- Main body and grip of a 230 V, 1300 W belt sander without earth. 4,000 a year.
- Datum: motor axis; x runs back from the gear-case joint, y across, z up (mm).
- Gear case: rim 72 x 78, screws at y ±25, z ±29.
- Stator: 61 high, 50 wide, its corners on a 64 circle, x 37 to 95; screws at z ±28.9.
- Rear bearing: in a 22 rubber cup, x 134 to 142.5.
- Two brush holders, 10.3 x 7.3, at x 120, starting 13 above and below the axis.
- Slider: 34 x 20, middle at x 36, running 32.4 from the axis on one flank, 7 forward.
- Link from slider to switch: a strip 10 wide, 25.3 to 27.3 from the axis on the same flank.
- Air baffle: x 8 to 9.5. Heat sink: screwed on at x 118, 21 from the axis on the other flank. Two brush doors: screws at x 146, seats 28.4 above and below the axis.
- Switch, speed board and cord: x 150 to 222, open for wiring. A cover then closes everything behind x 107.5.
- Gloved grip: 80 across at most.
- Load: 150 N on the second grip, 164 from the axis, bends the front joint with 25 N m.
- Fan air with steel dust passes through.

With no earth, the grip itself must insulate, so the housing is flame-retardant, glass-filled nylon. Two mould halves meet on the middle plane and a long core forms the bore. Slides from above and below form the brush sockets and the holes for the door screws, and a third from the rear forms the hole for the cover screw.

The barrel is 64 x 68 mm, within the 80 mm limit, with walls of about 2.5 mm. The stator slides in from the open front. Four ribs centre its round corners and leave air paths between them; two columns behind it take its screws.

The rear bearing seat and both brush sockets belong to the same moulding, so the brushes stay true to the commutator. The slider's floor lies 32.4 mm out, beyond the 32 mm flank, so a raised pad gives the recess its walls.

Behind the barrel, a 3 mm spine carries posts for switch, board and cord. It stands open until the cover goes on, so everything can be wired and checked. The 25 N m at the front is shared by four corner columns, with screw holes 18 mm deep.

The part in CadQuery (millimetres):

```python
"""Motor housing. Here x starts 56 mm ahead of the gear-case joint, which lies at CASE_X; y and z start at the motor axis."""

import math
import cadquery as cq

RIM = (36, 39, 22, 25, 10)  # half width, half height, corner centre y and z, corner radius
BARREL = (32, 34, 10, 12, 20.5)
CASE_X = 56
COVER_X = 163.5
CASE_SCREWS = [(y, z) for y in (-25, 25) for z in (-29, 29)]
TAB_HALF = 14
BAND_END, BAND_DEPTH = 22.5, 0.3  # the sunk band along each flank widens from the front end to the rear cover
REAR_BEARING_X = 191
STACK_X = 93
STACK = 58
STATOR_D = 64
STATOR_SCREWS = [(0, 28.9), (0, -28.9)]
BAFFLE_X = 64
TAIL_END = 205.5
BRUSH_X = 176
HOLDER = (9.1, 6.1)
HOLDER_T = 0.6
HOLDER_Z = 13
SLIDER_X = 92
SLIDER_L = 34
SLIDER_Y = -32.4
STROKE = 7
NUB_Z = 5.6
LINK_Y, LINK_T, PRONG_X = -27.3, 2, 87.5
SWITCH_AT = (222, -18.2, 0)
SWITCH = (26, 12, 18)
SWITCH_HOLES = [(0, 11), (0, -11)]
SPINE_Y, SPINE_T = 4.5, 3
BOARD_X = 242
BOARD_Y = 17.5
BOARD_HOLES = [(-17, -1), (17, -1)]
SINK_X = 174
SINK_Y = 21
CORD_Z = -18
CLAMP_X = 268
CLAMP_Y = -2
CLAMP_PITCH = 13.4
DOOR_SCREW_X = 202
DOOR_SEAT_Z = 28.4
COVER_SCREW_Z = -4
COVER_SEAT_X = 282.3
X, Y, Z = cq.Vector(1, 0, 0), cq.Vector(0, 1, 0), cq.Vector(0, 0, 1)
SIDES = (-1, 1)


def polar(radius, angle):
    return cq.Vector(radius * math.cos(math.radians(angle)), radius * math.sin(math.radians(angle)), 0)


def level(z):
    return cq.Workplane("XY", origin=(0, 0, z))


def side(y):
    """Workplane with x and z as its axes; it faces -y."""
    return cq.Workplane("XZ", origin=(0, y, 0))


def across(x):
    return cq.Workplane("YZ", origin=(x, 0, 0))


def contour(arcs):
    """A face bounded counter-clockwise by arcs (x, y, radius; negative if hollow) or corners (x, y) and their tangents."""
    arcs = [(cq.Vector(a[0], a[1], 0), a[2] if len(a) > 2 else 0) for a in arcs]
    normals = []
    for (p, r), (q, s) in zip(arcs, arcs[1:] + arcs[:1]):
        normals.append(math.degrees(math.atan2((q - p).y, (q - p).x) - math.acos((r - s) / (q - p).Length)))
    edges = []
    for k, ((p, r), (q, s)) in enumerate(zip(arcs, arcs[1:] + arcs[:1])):
        before, after = normals[k - 1], normals[k]
        if r:
            turn = (after - before) % (360 if r > 0 else -360)
            edges.append(cq.Edge.makeThreePointArc(*[p + polar(r, before + turn * t) for t in (0, 0.5, 1)]))
        edges.append(cq.Edge.makeLine(p + polar(r, after), q + polar(s, after)))
    return cq.Face.makeFromWires(cq.Wire.assembleEdges(edges))


def oblong(x0, x1, y0, y1, r=0):
    (x0, x1), (y0, y1) = sorted((x0, x1)), sorted((y0, y1))
    corners = [(x0 + r, y0 + r), (x1 - r, y0 + r), (x1 - r, y1 - r), (x0 + r, y1 - r)]
    return contour([(*c, r) if r else c for c in corners])


def prism(workplane, face, height, draft=0, both=False):
    """The face extruded from the workplane, narrowing by the draft angle."""
    profile = workplane.newObject([face.moved(workplane.plane.location)])
    solid = profile.extrude(height, taper=draft)
    if both:
        solid = solid.union(profile.extrude(-height, taper=draft))
    return solid


def peg(at, way, d, length, draft=0):
    """A round boss or pin of diameter d at its root."""
    if draft:
        return cq.Solid.makeCone(d / 2, d / 2 - length * math.tan(math.radians(draft)), length, cq.Vector(at), way)
    return cq.Solid.makeCylinder(d / 2, length, cq.Vector(at), way)


def revolved(profile):
    """A piece that is one revolve about x of corners (radius, x)."""
    return cq.Workplane("XY").polyline([(x, r) for r, x in profile]).close().revolve(360, (0, 0, 0), (1, 0, 0))


def section(x, shape, inset=0):
    """The body's cross-section: four round corners joined by crowned sides."""
    w, h, y, z, r = shape
    flank = (z * z / (w - y - r) + w - y + r) / 2
    top = (y * y / (h - z - r) + h - z + r) / 2
    a, b = math.degrees(math.asin(z / (flank - r))), math.degrees(math.acos(y / (top - r)))
    p, m, q = [cq.Vector(y, z, 0) + polar(r - inset, angle) for angle in (a, (a + b) / 2, b)]
    outline = across(x).moveTo(p.x, -p.y)
    for s in (1, -1):
        outline = (
            outline.threePointArc((s * (w - inset), 0), (s * p.x, s * p.y))
            .threePointArc((s * m.x, s * m.y), (s * q.x, s * q.y))
            .threePointArc((0, s * (h - inset)), (-s * q.x, s * q.y))
            .threePointArc((-s * m.x, s * m.y), (-s * p.x, s * p.y))
        )
    return outline.close().val()


def shell(*rows):
    """A body along x through rows of (x, section, inset)."""
    return cq.Workplane(obj=cq.Solid.makeLoft([section(*row) for row in rows], True))


def barrel(inset=0):
    return shell((CASE_X, RIM, inset), (73, RIM, 0.4 + inset), (84, BARREL, inset), (COVER_X, BARREL, 0.4 + inset))


def air_windows():
    window = prism(across(COVER_X + 1), contour([(16, 9, 2), (23.8, 9, 2), (20.5, 19.5, 2), (11.5, 23, 2), (11.5, 15, 2)]), 3.5, 3)
    return [w.rotate((0, 0, 0), (1, 0, 0), angle) for w in (window, window.mirror("XZ")) for angle in (0, 180)]


def link_slot():
    return prism(across(COVER_X - 3), oblong(LINK_Y - 0.15, LINK_Y + LINK_T + 0.25, -5.25, 5.25), 7.5)


def commutator_vents():
    return [prism(side(s * 16), oblong(SINK_X + 4.2, REAR_BEARING_X - 2.5, -6.5, 6.5, 1.5), s * 7.5, 2) for s in SIDES]


def housing_room():
    """The inside of the motor housing, with its air windows and the link's guide"""
    back = STACK_X + STACK
    room = shell((CASE_X, RIM, 2.5), (72, RIM, 2.9), (83, BARREL, 2.3), (COVER_X - 2.5, BARREL, 3.1))
    room = room.union(shell((COVER_X - 2.5, BARREL, 4.6), (COVER_X + 1.5, BARREL, 4.7)))
    for y, z in CASE_SCREWS:
        room = room.cut(prism(across(84), contour([(y, z, 4.4), (1.3 * y, 1.3 * z, 9)]), -30, 0.6))
    room = room.cut(prism(across(COVER_X), oblong(-40, -28.6, -14, 14), BAFFLE_X + 1.5 - COVER_X, 0.6))  # wall behind the slider
    for s in SIDES:
        room = room.cut(prism(across(84), oblong(-1.1, 1.1, s * 32, s * 40), BAFFLE_X + 1.5 - 84, 0.6))  # baffle seats
        room = room.cut(prism(across(COVER_X + 2), oblong(-33, LINK_Y - 0.15, s * 3.2, s * 4.8), 74 - COVER_X))  # link rails
    rib = prism(across(COVER_X + 2), contour([(STATOR_D / 2 + 1.5, 0, 1.5), (STATOR_D / 2 + 5, 0, 2.5)]), 81 - COVER_X)
    for angle in (50, 130, 230, 310):  # ribs that centre the stator
        room = room.cut(rib.rotate((0, 0, 0), (1, 0, 0), angle))
    for y, z in STATOR_SCREWS:
        room = room.cut(prism(across(COVER_X + 2), contour([(y, z, 3.5), (y, 1.3 * z, 5)]), back - COVER_X - 2, 0.5))
        room = room.union(peg((back, y, z), X, 2.5, 13, 0.5)).union(peg((STACK_X, y, z), -X, 6.4, 20, -0.5))  # pilot hole, room for the head
    room = room.union(revolved([(0, COVER_X), (12.3, COVER_X), (12, REAR_BEARING_X - 2), (11, REAR_BEARING_X), (10.92, REAR_BEARING_X + 7.5),
                                (9, REAR_BEARING_X + 7.5), (8.9, TAIL_END - 2.3), (0, TAIL_END - 2.3)]))
    for opening in [*air_windows(), link_slot()]:
        room = room.union(opening)
    return room


def brush_sockets():
    """Seats for the brush holders and pilot holes for the door screws"""
    w, t = HOLDER[0] / 2 + HOLDER_T - 0.03, HOLDER[1] / 2 + HOLDER_T - 0.03
    return (
        prism(level(HOLDER_Z), oblong(BRUSH_X - w, BRUSH_X + w, -t, t, 1), 30)
        .union(prism(level(10), oblong(BRUSH_X - 4.75, BRUSH_X + 4.75, -3.25, 3.25, 0.6), 5))
        .union(peg((DOOR_SCREW_X, 0, DOOR_SEAT_Z - 9), Z, 2.4, 25))
        .mirror("XY", union=True)
    )


def housing_tail():
    """Brush bridge, rear bearing seat and the spine that carries switch, board and cord"""
    end = COVER_SEAT_X
    switch_y = SWITCH_AT[1] + SWITCH[1] / 2
    tail = revolved([(0, COVER_X), (15, COVER_X), (14.6, REAR_BEARING_X - 1), (13.6, REAR_BEARING_X + 1), (13.5, TAIL_END + 1), (0, TAIL_END + 1)])
    tail = tail.intersect(prism(side(SPINE_Y), oblong(150, TAIL_END, -40, 40), 30, 1, both=True))
    for s in SIDES:
        tail = (
            tail.union(prism(side(0), oblong(COVER_X, DOOR_SCREW_X, s * 13, s * 22), 1.25, both=True))
            .union(peg((BRUSH_X, 0, 0), Z * s, 16, 22.5))
            .union(peg((DOOR_SCREW_X, 0, s * 16.5), Z * s, 7, DOOR_SEAT_Z - 16.5))
        )
    spine = contour([(TAIL_END - 2, 10.5), (TAIL_END - 2, -10.5), (255, -15.5, -5), (263, -24.5, 3), (278.6, -24.5, 2), (278.6, -8, 2), (276, 7.5, 2)])
    ears = contour([(SWITCH_AT[0] + x, z, 4) for x, z in SWITCH_HOLES])
    for face in (spine, ears):
        tail = tail.union(prism(side(SPINE_Y), face, SPINE_T / 2, 1, both=True))
    tail = tail.union(peg((end, SPINE_Y, COVER_SCREW_Z), -X, 7, 12))
    tail = tail.cut(peg((end, SPINE_Y, COVER_SCREW_Z), -X, 2.4, 9.5))
    tail = tail.union(prism(side(SPINE_Y), oblong(CLAMP_X - 1.5, CLAMP_X + 1.5, CORD_Z - 4.5, CORD_Z + 4.5), SPINE_T / 2 + 0.8, 5))  # ridge that bites the cord
    tail = tail.union(peg((SINK_X, 12, 0), Y, 7, SINK_Y - 12, 1))
    tail = tail.cut(peg((SINK_X, SINK_Y, 0), -Y, 2.5, 7.5, 0.5))
    posts = [((SWITCH_AT[0] + x, z), switch_y) for x, z in SWITCH_HOLES] + [((BOARD_X + x, z), BOARD_Y) for x, z in BOARD_HOLES]
    for (x, z), top in posts + [((CLAMP_X, CORD_Z + s * CLAMP_PITCH / 2), CLAMP_Y) for s in SIDES]:
        way, height = Y * math.copysign(1, top - SPINE_Y), abs(top - SPINE_Y)
        tail = tail.union(peg((x, SPINE_Y, z), way, 6.5, height, 0.7))
        tail = tail.cut(peg((x, top, z), -way, 2.5, min(height + SPINE_T, 12), 0.5))
    return tail


y, z, r = BARREL[2:]
front, back = SLIDER_X - SLIDER_L / 2, SLIDER_X + SLIDER_L / 2

housing = shell((COVER_X - 1, BARREL, 3), (COVER_X + 5, BARREL, 3.1))  # spigot for the rear cover
housing = housing.intersect(prism(side(0), oblong(150, COVER_X + 4.3, -40, 40), 35, 1, both=True))
band = contour([(CASE_X - 1, TAB_HALF), (CASE_X - 1, -TAB_HALF), (COVER_X + 1, -BAND_END), (COVER_X + 1, BAND_END)])
housing = housing.union(barrel().cut(prism(side(40), band, 80).cut(barrel(BAND_DEPTH)))).union(housing_tail())

plateau = prism(side(-29), contour([(60, 17), (60, -17), (back + 1, -10, 5), (back + 1, 10, 5)]), 7, 25)
housing = housing.union(
    plateau.intersect(prism(level(0), contour([(60, -28), (60, -35), (78, -35.4), (116, -33), (116, -28)]), 20, both=True))
)
label = prism(side(-25), contour([(118, 9, 3), (118, -9, 3), (151, -12, 3), (151, 12, 3)]), 10)
housing = housing.cut(label.cut(barrel(2 * BAND_DEPTH)))

for hollow in [housing_room(), brush_sockets(), *commutator_vents()]:
    housing = housing.cut(hollow)
for at in CASE_SCREWS:
    housing = housing.cut(peg((CASE_X, *at), X, 3.4, 18, 0.5))

housing = housing.cut(prism(side(SLIDER_Y - 4), oblong(front - STROKE - 0.35, back + 0.13, -10.4, 10.4, 2), -4, 1))
housing = housing.cut(prism(side(SLIDER_Y), oblong(PRONG_X - 4.8 - STROKE, PRONG_X + 5.2, -2.75, 2.75), -4))  # slot for the slider's prongs
housing = housing.cut(prism(side(SLIDER_Y), oblong(front - STROKE + 1.3, front - STROKE + 4.2, -4.5, 4.5), -1.5))  # ledge that the slider hooks on
for s in SIDES:
    housing = housing.union(peg((front - STROKE / 2, SLIDER_Y, s * NUB_Z), -Y, 2, 0.8, 20))

dimples = [(x, cq.Vector(y, z, 0) + polar(r + 2.2 - (x - 84) / 200, 20 + 9 * row)) for row in range(5) for x in range(88 + row % 2 * 4, 161, 8)
           if row < 3 or abs(x - 126) > 8 * (row - 2)]
balls = [cq.Solid.makeSphere(2.55, cq.Vector(x, s * p.x, p.y), X, -90, 90, 360)
         for x, p in dimples for s in SIDES if band.distance(cq.Vertex.makeVertex(x, p.y, 0)) > 2.6]
housing = housing.cut(cq.Compound.makeCompound(balls))

result = housing
```
